A seat-mounted test robot has an aluminium frame with two level bars across its front, one above the other. This part joins them at one end.

- The bars are solid, 30 mm deep and 20 mm high, but for a blind hole in each end, 14 mm wide and 15 mm deep, which leaves 3 mm of metal under the weld. Their facing sides are 65 mm apart.
- The part stands flush with the bars' front faces and ends, and may not stand out behind them.
- It carries up to 700 N along its length when the brake's reaction lifts the frame.
- It is joined for good; nobody needs to take the frame apart.
- The finished frame goes through surface treatment baths, and no liquid may stay trapped.
- 40 are needed a year.

The joint is permanent and the bars are aluminium, so I weld in a piece of 6061-T6 square tube. A 20 mm tube lies flush on both outer sides and leaves 10 mm of the bars' depth free for the weld behind it. With 3 mm walls its section is 20² − 14² = 204 mm², so 700 N gives only 3.4 MPa. The load therefore doesn't set the wall; 3 mm gives the weld enough metal.

The length is 65 mm, sawn square, to fill the gap between the bars.

The solid bars close both ends of the tube. Gas heated by welding has to get out, and bath liquid has to drain. The wall that faces the rear therefore has a 6 mm hole near each end, centred 12 mm in, which keeps it off the weld.

The holes don't drain the tube whichever way the frame hangs. Upright, a pool 12 − 6/2 = 9 mm deep stays below the lower hole: 14² × 9 = 1764 mm³, or 1.8 ml. So after each bath the frame is drained upright, then tipped rear down so that the holes face the floor, and rocked until they stop dripping. The order for the surface treatment has to say so.

The part in build123d (millimetres):

```python
"""Front post, lying along x about its middle. In the frame x is upright, and the wall with the holes (+y) faces the rear."""

from build123d import *

TUBE, TUBE_WALL = 20, 3
FRAME_H = 105
VENT_D, VENT_AT = 6, 12  # at each closed end of a tube: they vent the welds and drain the anodising baths
FAR = Rot(-90, 0, 0)
UNDER = (Align.CENTER, Align.CENTER, Align.MAX)
BOTH = (-1, 1)


def bore(d, depth):
    """A flat-bottomed hole down from each current location."""
    Cylinder(d / 2, depth, align=UNDER, mode=Mode.SUBTRACT)


length = FRAME_H - 2 * TUBE
closed_ends = BOTH

with BuildPart() as tube:
    Box(length, TUBE, TUBE)
    Box(length, TUBE - 2 * TUBE_WALL, TUBE - 2 * TUBE_WALL, mode=Mode.SUBTRACT)
    for i in closed_ends:
        with Locations(Pos(i * (length / 2 - VENT_AT), TUBE / 2, 0) * FAR):
            bore(VENT_D, TUBE_WALL)

result = tube.part
```
